Each gripper finger runs in a channel on two rows of 2 mm balls, and the rows are open at the finger's ends. This part closes one end; 12,000 are needed a year.

Measured from the guide's front face and the finger's centre line, the finger's end is 8 mm wide and runs from 0.7 mm above the face to 5.8 mm below it. The balls are centred 4.1 mm to each side, 1.6 mm below the face. The channel walls stand at ±4.2 mm, with a ball groove in each that is about 2 mm high. The channel's floor lies 6 mm below the face, and its corners are rounded to 0.76 mm. Two M1.6 countersunk screws, heads 3 mm across and 0.96 mm high, enter the finger at ±1.9 mm, 2.6 mm below the face. Its tapped holes are chamfered to 2.3 mm at the mouth.

The part travels with the finger and must not rub. When the gripper shuts on nothing, two of them meet face to face with up to 59 N, so no screw head may stand proud. Thickness at most 1 mm.

At 12,000 a year a flat part belongs in a press tool: it is pierced and blanked from 304 strip, 0.91 mm thick, then countersunk and tumbled.

The outline repeats the finger's end, 8 x 6.5 mm with 0.5 mm corners. That alone would cover only the inner half of each ball, so an ear on each side reaches 0.7 mm further, into the guide's ball groove. The ears are 1.2 mm high in a groove of about 2 mm, and so pass without touching.

The holes are 2.3 mm, sunk to 3.6 mm at 90 degrees, which brings the 3 mm heads just below the surface, by 0.04 mm. The heads are higher than the plate is thick, so the foot of each cone reaches 0.09 mm into the chamfer in the finger. The plates then meet on their flat faces: 59 N over some 30 mm² is about 2 MPa.

The model, in build123d:

```python
"""Stopper plate."""

from build123d import *

CHANNEL_W = 8.4
CHANNEL_DEPTH = 6
FINGER_W = 8
STOPPER_T = 0.91  # a plate on each end of a finger
STOPPER_R, EAR_D = 0.5, 1.2
BASE_PROUD = 0.7  # beyond the guide face
BASE_SUNK = CHANNEL_DEPTH - 0.2
RACE_SUNK = 1.6  # behind the guide face
RACE_Y = (FINGER_W + CHANNEL_W) / 4
STOPPER_SCREW_Y, STOPPER_SCREW_SUNK = 1.9, 2.6
STOPPER_HOLE_D, STOPPER_SINK_D = 2.3, 3.6


def stopper_outline():
    """The end of the finger's base, with an ear that reaches into each race of the guide."""
    with BuildSketch(mode=Mode.PRIVATE) as outline:
        with Locations((0, (BASE_PROUD - BASE_SUNK) / 2)):
            RectangleRounded(FINGER_W, BASE_PROUD + BASE_SUNK, STOPPER_R)
        with Locations((0, -RACE_SUNK)):
            SlotCenterToCenter(2 * RACE_Y, EAR_D)
    return outline.sketch


with BuildPart() as stopper:
    extrude(stopper_outline(), STOPPER_T)
    with Locations(*[(sx * STOPPER_SCREW_Y, -STOPPER_SCREW_SUNK, STOPPER_T) for sx in (1, -1)]):
        CounterSinkHole(STOPPER_HOLE_D / 2, STOPPER_SINK_D / 2, counter_sink_angle=90)

result = stopper.part
```
